Sixty nested paper cups stand on a cup dropper in a kiosk and need a guide, so that the stack neither leans nor collects dust. The cups have 80 mm rims, 3 thick, and nest at a pitch of 7 mm. The dropper has a recess of 90.4 mm diameter and 12 deep for the guide, above a throat of 83 mm. Take the recess floor as zero: the lowest rim's underside lies 12 mm below it. The attendant drops new cups in from above and should see at a glance how many are left. The guide comes out for washing in lukewarm water. 150 are wanted yearly.

A length of clear acrylic tube does all of this but one thing with one saw cut at each end: it doesn't keep dust out from above, which takes a lid. Its 90 mm diameter drops into the 90.4 recess and stands there by its own weight, so it lifts out without tools. Extruded tube of this size can be half a millimetre over, though, so each length is measured, and one above 90.2 has its lowest 13 mm turned down to 90. With 3 mm of wall the bore is 84, which leaves the rims 2 mm to each side: enough to fall freely, too little to lean.

The top rim of sixty cups ends at 59 x 7 + 3 - 12 = 404 mm above the recess floor. I cut the tube to 405, so it covers a full stack and the last cup shows when it is full.

By itself the tube is open at the top, and so is the uppermost cup, which catches whatever dust falls. So the tube goes into use only with a lid, a piece of its own that I ask the kiosk's designer to add: a flat cap, vacuum-formed from 1 mm clear PETG, 92 inside and 10 deep. It slips loosely over the tube's plain end, even one that is half a millimetre over, and comes off by hand for loading. It rests on the tube, 1 mm above the top rim of a full stack, and so doesn't press on the cups.

Rods round the stack would use less material but keep out no dust, and steel tube would hide the count. Where the 84 bore meets the 83 throat a step of half a millimetre remains; it has to be tried with real cups.

CAD program (build123d, mm):

```python
"""Cup tube."""

from build123d import *

CUP_TUBE = (90, 3, 405)  # outside, wall, length; a loose lid, a piece of its own, goes over the plain upper end
ON_BASE = (Align.CENTER, Align.CENTER, Align.MIN)


def rod(d, z0, z1, places=((0, 0, 0),), mode=Mode.ADD):
    """Feature: a cylinder from z0 to z1 at each place."""
    with Locations(*places), Locations((0, 0, min(z0, z1))):
        Cylinder(d / 2, abs(z1 - z0), align=ON_BASE, mode=mode)


def bore(d, z0, z1, places=((0, 0, 0),)):
    rod(d, z0, z1, places, Mode.SUBTRACT)


outside = CUP_TUBE[0]
inside = CUP_TUBE[0] - 2 * CUP_TUBE[1]
z0 = 0
z1 = CUP_TUBE[2]

with BuildPart() as piece:
    rod(outside, z0, z1)
    bore(inside, z0, z1)

result = piece.part
```
